The upper run of a rubber track sags unless something carries it. At three points a side a spindle crosses the track frame, with one roller on each end: 1,440 rollers a year.

Measure outward from the track's centre plane. The spindle's axis lies 32.6 under the track's inner face. Guide lugs hang from that face with their outer sides at 35.5. A 6002 sealed bearing (15×32×9) sits from 46 to 55. A 20 mm spacer holds it on the inside, and a 24 mm washer and M12 nut on the outside. The track's edge is at 75.

Each roller carries about 12 N of track, plus knocks, at up to 1.2 m/s. Mud, water and powder get everywhere, and nobody will grease it.

At 12 N strength hardly matters; rust and wear on the rubber do. PA6 runs quietly on rubber, needs no coating and turns quickly from rod.

The roller is 66 across. Its radius of 33 is 0.4 more than the gap to the track, so the rubber rests on it and turns it. It runs from 38 to 62, which clears the lugs by 2.5. Both outer edges are chamfered by 1.5.

The bearing is pressed into a 31.92 bore from outside, against a shoulder at 46. The hole through that shoulder is 27, wide enough for the spacer. Nylon relaxes under a press fit, so a groove at 55 takes a circlip that holds the bearing whatever happens to the grip. It must be a 32×1.2 ring with its lugs turned outward: those of an ordinary DIN 472 ring reach in to about 23 across and would grind on the 24 mm washer, which stands still.

The open outer end leaves room for washer, nut and socket.

The model, in build123d:

```python
"""Top roller."""

from build123d import *

ROLLER_D = 66
ROLLER_IN = 38
ROLLER_OUT = 62
ROLLER_SEAT = 46


def outline(points):
    return Face(Wire.make_polygon([p for p, q in zip(points, points[1:] + points[:1]) if p != q]))


def turn(*profile, mode=Mode.ADD):
    """Revolves a closed profile of (diameter, z) about the z axis."""
    revolve(outline([(d / 2, 0, z) for d, z in profile]), Axis.Z, mode=mode)


d = ROLLER_D

with BuildPart() as part:
    bore, clip = 31.92, ROLLER_SEAT + 9  # groove for DIN 472
    turn((27, ROLLER_IN), (d - 3, ROLLER_IN), (d, ROLLER_IN + 1.5), (d, ROLLER_OUT - 1.5), (d - 3, ROLLER_OUT), (34, ROLLER_OUT), (bore, ROLLER_OUT - 1),
         (bore, clip + 1.3), (33.7, clip + 1.3), (33.7, clip), (bore, clip), (bore, ROLLER_SEAT), (27, ROLLER_SEAT))

result = part.part
```
